- This shaft takes a motor's torque from its rotor disc into the first planetary stage of a robot joint.
- Datum: front face of the front bearing's inner ring, z toward the gears.
- Two ball bearings 4 x 9 x 4 mm, at z = -4 to 0 and -12 to -8, carry it. The inner rings are 5.6 mm outside.
- The rotor disc's hub sits on it from z = 0.3 to 3.8.
- Three planets, 45 teeth, module 0.4, 20°, orbit at 12.6 mm radius from z = 4.9 to 8.9. The stage needs an 18-tooth sun.
- Another part turns at a different speed from z = 8.9 on. It floats 0.1 mm each way, and this shaft's front end is its rear stop.
- A 2 mm rod runs right through along the axis, turning slowly.
- Torque 0.58 N m continuous, 0.80 N m peak, up to 1,600 rpm, greased.
- 600 a year.

Disc and planets sit next to each other, so one set of teeth serves both. The 18 teeth run from z = 0.3 to 8.8, act as a spline in the disc and mesh with the planets beyond it. No key or step is needed between them, and their flat front end stops the part in front after its 0.1 mm of float.

The torque never enters the thin end. Behind the teeth a 5 mm collar, 0.3 mm long, bears on the inner ring only. A 4 mm journal, 12 mm long, then fills both bearings. The 2.4 mm bore clears the rod by 0.2 mm a side and leaves the journal a 0.8 mm wall.

At peak each planet takes 0.80 / 0.0036 / 3 = 74 N from teeth that meet all three planets in turn. They need a hard skin, so the steel is 16MnCr5, turned from bar, hobbed, case-hardened and honed. The journal and the collar's rear face are ground after hardening, which moves them by more than a bearing's fit allows.

CAD program (build123d, mm):

```python
"""Sun shaft L. Its teeth run on through the rotor disc as a spline.

z = 0 is the joint's mounting face; the brief's datum, the front face of the front bearing's inner ring, lies at z = -28.4."""

import math
from dataclasses import dataclass
from functools import cache
from build123d import *

LEAD_IN = 0.3


@dataclass(frozen=True)
class Drive:
    """One size of joint. Along its axis z = 0 is the mounting face, and +z points to the output."""

    tag: str
    od: float
    length: float
    bolt_circle: float
    screw: float
    dowels: tuple  # angles of those that clock the case and take its torque
    hub: float  # bore of the crossed roller bearing
    hub_circle: float
    planet_teeth: int
    face: float  # width of the output stage's planets and their needle cups
    planet_bearing: tuple  # of the first stage: bore, outside, width
    pin: float  # of the output stage
    needle_od: float
    ring_od: float
    stack: float
    tooth: float  # of the stator
    bridge_x: float  # the driver's power stage
    phase_x: float  # where the motor's leads are soldered to the driver
    post: float  # carries the stator and takes its heat away
    board: float
    flange: float  # wall of the link that the cartridge is screwed to
    barrel: float  # outside of that link
    half: float  # half the barrel's length
    neck: float
    drop: float  # from the barrel's axis to the face of the cartridge that turns it
    sink: float  # how far a thrust bearing under the neck is let into the link before
    web: float  # radius between barrel and neck
    lead_angle: float  # where the driver's sockets point, about the barrel
    idler: tuple  # bore, outside, width
    plug: str
    torque: float  # N m of the motor without end
    amps: float  # in each phase at that torque
    rated: float  # N m at the output: torque x ratio x 0.92, rounded down
    peak: float

    @property
    def ring_teeth(self):
        return SUN_TEETH + 2 * self.planet_teeth

    @property
    def stage(self):
        return 1 + self.ring_teeth / SUN_TEETH

    @property
    def orbit(self):
        return MODULE * (SUN_TEETH + self.planet_teeth) / 2

    @property
    def head_z(self):
        return PLANET_Z - self.face - PLANET_FLOAT

    @property
    def carrier_z(self):
        return self.head_z - PIN_HEAD_T - END_PLAY

    @property
    def first_planet_z(self):
        return self.carrier_z - CARRIER_T - END_PLAY

    @property
    def shield_z(self):
        return self.first_planet_z - self.planet_bearing[2] - 2 * END_PLAY

    @property
    def back_z(self):
        return self.shield_z - SHIELD_T

    @property
    def split_z(self):
        return self.back_z + LAP

    @property
    def disc_z(self):
        return self.back_z - 2 * END_PLAY

    @property
    def post_z(self):
        return self.disc_z - DISC_HUB - 0.3

    @property
    def lip_z(self):
        return self.post_z - 2 * ROTOR_BEARING[2] - SPACER_L

    @property
    def magnet_z(self):
        return ENCODER_GAP + ENCODER_MAGNET[1] - self.length

    @property
    def rod(self):
        return math.floor(self.length - 3)

    @property
    def first_pin(self):
        return self.planet_bearing[0], round(CARRIER_T + END_PLAY / 2 + self.planet_bearing[2], 1)

    @property
    def iron_z(self):
        return self.disc_z - DISC_T - 0.5 - WINDING

    @property
    def motor_bore(self):
        return self.od - 2 * MOTOR_WALL

    @property
    def rotor(self):
        return self.motor_bore - 1

    @property
    def stator(self):
        return self.rotor - 2 * (YOKE_T + MAGNET_T + AIR_GAP)

    @property
    def well(self):
        return self.hub - 3 if self.pin > 3 else self.hub - 2

    @property
    def cap_h(self):
        return 2 * self.half - self.flange - self.length

    @property
    def board_screws(self):
        return [(0, way * (self.board / 2 - 3)) for way in (1, -1)]


LARGE = Drive("L", od=58, length=50, bolt_circle=52, screw=3, dowels=(0, 165), hub=35, hub_circle=20,
              planet_teeth=45, face=9, planet_bearing=(4, 9, 4), pin=6, needle_od=10, ring_od=46.5, stack=15, tooth=4, bridge_x=8.5, phase_x=16.6, post=15,
              board=45, flange=3, barrel=62, half=32, neck=68, drop=50.5, sink=4.5, web=5.2, lead_angle=-90, idler=(35, 44, 5),
              plug="XH", torque=0.58, amps=3.8, rated=26, peak=36)
MODULE, SUN_TEETH = 0.4, 18
PRESSURE_ANGLE = 20
BACKLASH = 0.01  # off each gear's teeth
RING_Z = -6.5
MOTOR_WALL, LAP = 2, 8  # the motor housing is a sleeve over the bearing housing
END_PLAY = 0.2
HUB_BACK = RING_Z - END_PLAY
THRUST_PLATE_T, PLANET_FLOAT = 0.3, 0.05  # an output planet runs between a hard plate and the head of its pin
PLANET_Z = HUB_BACK - THRUST_PLATE_T - PLANET_FLOAT
PIN_HEAD_T = 0.6
CARRIER_T = 2.4
SUN_GAP = 0.3
SHIELD_T = 0.3
DISC_T = 2
DISC_HUB = 3.5
YOKE_T, MAGNET_T, AIR_GAP = 1.6, 1.5, 0.4
WINDING = 1.5
ROTOR_BEARING = (4, 9, 4)
SPACER_L = 4
SHAFT_COLLAR = 5
ENCODER_MAGNET = (5, 2.5)  # a solid disc: 100 mT at the sensor
ENCODER_GAP = 2  # magnet to board
SUN_BORE = 2.4


def polar(r, angle):
    return r * math.cos(math.radians(angle)), r * math.sin(math.radians(angle))


def top(z):
    return Plane.XY.offset(z)


def pad(plane, sketch, height, mode=Mode.ADD):
    """Extrudes a sketch from a plane; a negative height goes in."""
    return extrude(plane * sketch, abs(height), dir=plane.z_dir * math.copysign(1, height), mode=mode)


def spun(profile):
    """The solid of an (r, z) profile."""
    return Solid.revolve(Face(Wire.make_polygon([(r, 0, z) for r, z in profile])), 360, Axis.Z)


def turn(*profile):
    """Revolves (diameter, z) or (diameter, z, chamfer) corners about z."""
    with BuildSketch() as section:
        Polygon(*[(c[0] / 2, c[1]) for c in profile], align=None)
        for d, z, size in (c for c in profile if len(c) > 2):
            chamfer(section.vertices().sort_by_distance((d / 2, z, 0))[0], size)
    revolve(Plane.XZ * section.sketch, Axis.Z)


def bores(plane, spots, profile):
    tool = spun([(0, profile[0][1]), *profile, (0, profile[-1][1])])
    add([plane.location * Pos(x, y) * tool for x, y in spots], mode=Mode.SUBTRACT)


def holes(plane, spots, d, depth):
    bores(plane, spots, [(d / 2, 0), (d / 2, -depth)])


@cache
def gear(module, teeth, thinner=BACKLASH, addendum=1.0, dedendum=1.25):
    """Involute outline with a tooth on +x."""
    pitch, alpha = module * teeth / 2, math.radians(PRESSURE_ANGLE)
    base, root, tip = pitch * math.cos(alpha), pitch - dedendum * module, pitch + addendum * module
    foot = max(base, root)

    def flank(r, tooth, side):
        roll = math.acos(min(base / r, 1))
        half = (math.pi * module / 2 - thinner) / (2 * pitch) + math.tan(alpha) - alpha - math.tan(roll) + roll
        return polar(r, 360 * tooth / teeth + side * math.degrees(half))

    edges = []
    for k in range(teeth):
        for side in (-1, 1):
            edges.append(Edge.make_three_point_arc(*(flank(r, k, side) for r in (foot, (foot + tip) / 2, tip))))
            if root < foot:
                edges.append(Edge.make_line(flank(root, k, side), flank(foot, k, side)))
        edges.append(Edge.make_line(flank(tip, k, -1), flank(tip, k, 1)))
        edges.append(Edge.make_line(flank(root, k, 1), flank(root, k + 1, -1)))
    return Face(Wire.combine(edges)[0])


def sun_shaft_steps(s):
    """Ends of the teeth and of the journal."""
    return s.carrier_z - CARRIER_T - SUN_GAP, s.disc_z - DISC_HUB, s.post_z, s.lip_z


s = LARGE

nose, collar, shoulder, tail = sun_shaft_steps(s)
journal = ROTOR_BEARING[0]
with BuildPart() as part:
    turn((0, collar), (SHAFT_COLLAR, collar), (SHAFT_COLLAR, shoulder), (journal, shoulder), (journal, tail, LEAD_IN), (0, tail))
    pad(top(collar), gear(MODULE, SUN_TEETH), nose - collar)
    holes(top(nose), [(0, 0)], SUN_BORE, nose - tail)

result = part.part
```
